Under the waist reducer of a robot arm, grease must be kept in the base while a 100 mm guard tube turns through the middle at up to 120°/s. Design the closure between them. Taking the base's downward-facing ledge as datum, there is a 322 mm bore 8 mm deep above it, a flat recess 368 mm across, and eight M8 threads on a 344 mm circle; a gasket 0.85 mm thick when squeezed lies on the ledge. The tube ends 16 mm below the ledge. A bought lip seal, 100 x 120 x 12 mm, has to run true on it. There is no load beyond the grease, and 300 are needed a year.

This is a disc that must hold a seal concentric with a turning tube. I cut it by laser from aluminium plate and mill the spigot side, so it needs no pattern. It weighs about 4.1 kg; steel would be 11.9 kg, awkward to offer up from below.

The rim is 364 mm across and 11 mm thick. A 7 mm spigot, 0.16 mm smaller than the base's bore, centres it. The seal's 120 mm seat is 12 mm deep and opens on the spigot's side, so seat and spigot are cut in one set-up and stay true to each other.

A 6 mm lip remains under the seal. Its 106 mm hole leaves 3 mm all round the tube. Eight 9 mm holes take the screws.

The model, in CadQuery:

```python
"""Seal cover. z = 0 is the rim's upper face, which bears on the gasket 0.85 mm below the base's ledge; the spigot points up."""

import cadquery as cq

CLEAR = {3: 3.4, 4: 4.5, 5: 5.5, 6: 6.6, 8: 9, 10: 11, 12: 13.5, 16: 17.5}

SEAL_COVER_D = 364
SEAL_COVER_PILOT = 322
SEAL_COVER_CIRCLE = 344
SEAL_COVER_THICK, SEAL_COVER_SPIGOT, SEAL_COVER_FIT = 11, 7, SEAL_COVER_PILOT - 0.16


def make_seal_cover():
    cover = (
        cq.Workplane("XY")
        .circle(SEAL_COVER_D / 2)
        .extrude(-SEAL_COVER_THICK)
        .union(cq.Workplane("XY").circle(SEAL_COVER_FIT / 2).extrude(SEAL_COVER_SPIGOT))
    )

    # the seal's seat, with the lead-in chamfer of a bore that fits
    cover = (
        cover.faces(">Z")
        .workplane(origin=(0, 0, SEAL_COVER_SPIGOT))
        .cboreHole(106, 120, 12)
        .faces(">Z")
        .edges(cq.selectors.RadiusNthSelector(0))
        .chamfer(1)
    )

    holes = (
        cq.Workplane("XY")
        .polarArray(SEAL_COVER_CIRCLE / 2, 180 / 8, 360, 8)
        .circle(CLEAR[8] / 2)
        .extrude(-(SEAL_COVER_THICK + 1))
    )
    return cover.cut(holes)


result = make_seal_cover()
```
